The shaker's controller must know the true crank speed, up to 300 rpm, and wants to read it to 1 rpm from a one-second count. Please design the disc that an optical fork sensor looks through.

It lies flat against the underside of a 140 mm pulley, around a 33 mm spacer on the shaft. The pulley has four M4 threads 52 mm from the axis, at 70, 140, 220 and 290 degrees. Two of them also hold a balance weight, which clamps the disc.

The fork is fixed. Its slot is 5 mm high, from 2 mm above the pulley's underside to 3 mm below it, and open between radii 77 and 91 mm. The air can be damp. We build 200 machines a year, with one disc each.

Sixty slots make the count simple: pulses in one second equal revolutions per minute, so 300 rpm gives 300 pulses.

The disc is 176 mm across, so it reaches 18 mm past the pulley and into the fork, and still ends 3 mm short of the slot's floor at radius 91. The slots are 7 mm long and 4 mm wide, centred on radius 82. There the pitch is 2π x 82 / 60 = 8.6 mm, which leaves 4.6 mm of metal between them, and a closed 2.5 mm rim outside.

Laser cutting makes the outline, slots and holes in one pass. Stainless 304 needs no coating in damp air. At 0.91 mm the disc has about 2 mm of air on each side in the fork.

The 33.3 mm bore centres it on the spacer with 0.15 mm of play all round. Four 4.5 mm holes take the screws.

The model, in build123d:

```python
"""Encoder disc."""

from math import cos, radians, sin
from build123d import *

CLEAR = {3: 3.4, 4: 4.5, 5: 5.5, 6: 6.6, 8: 9}
MIDDLE = [(0, 0)]


def polar(r, angle):
    return r * cos(radians(angle)), r * sin(radians(angle))


TRIM_BOLTS = [polar(52, a) for a in (140, 220)]
DISC_BOLTS = [polar(52, a) for a in (-70, 70)]
DISC_D, DISC_T = 176, 0.91
CUT = Mode.SUBTRACT
FOOTED = (Align.CENTER, Align.CENTER, Align.MIN)


def spots(at, level, axis="z", way=1):
    """Frames at the points "at" on a face across the axis, with z along way x axis."""
    frames = {"z": lambda u, v: Plane((u, v, level), (1, 0, 0), (0, 0, way)),
              "y": lambda u, v: Plane((u, level, v), (1, 0, 0), (0, way, 0)),
              "x": lambda u, v: Plane((level, u, v), (0, 1, 0), (way, 0, 0))}
    return [frames[axis](*p).location for p in at]


def rod(d, start, end, at=MIDDLE, axis="z", mode=Mode.ADD):
    with Locations(*spots(at, min(start, end), axis)):
        Cylinder(d / 2, abs(end - start), align=FOOTED, mode=mode)


def bore(d, start, end, at=MIDDLE, axis="z"):
    rod(d, start, end, at, axis, CUT)


with BuildPart() as p:
    with BuildSketch():
        Circle(DISC_D / 2)
        Circle(16.65, mode=CUT)
        with PolarLocations(DISC_D / 2 - 6, 60):
            Rectangle(7, 4, mode=CUT)
    extrude(amount=DISC_T)
    bore(CLEAR[4], 0, DISC_T, TRIM_BOLTS + DISC_BOLTS)

result = p.part
```
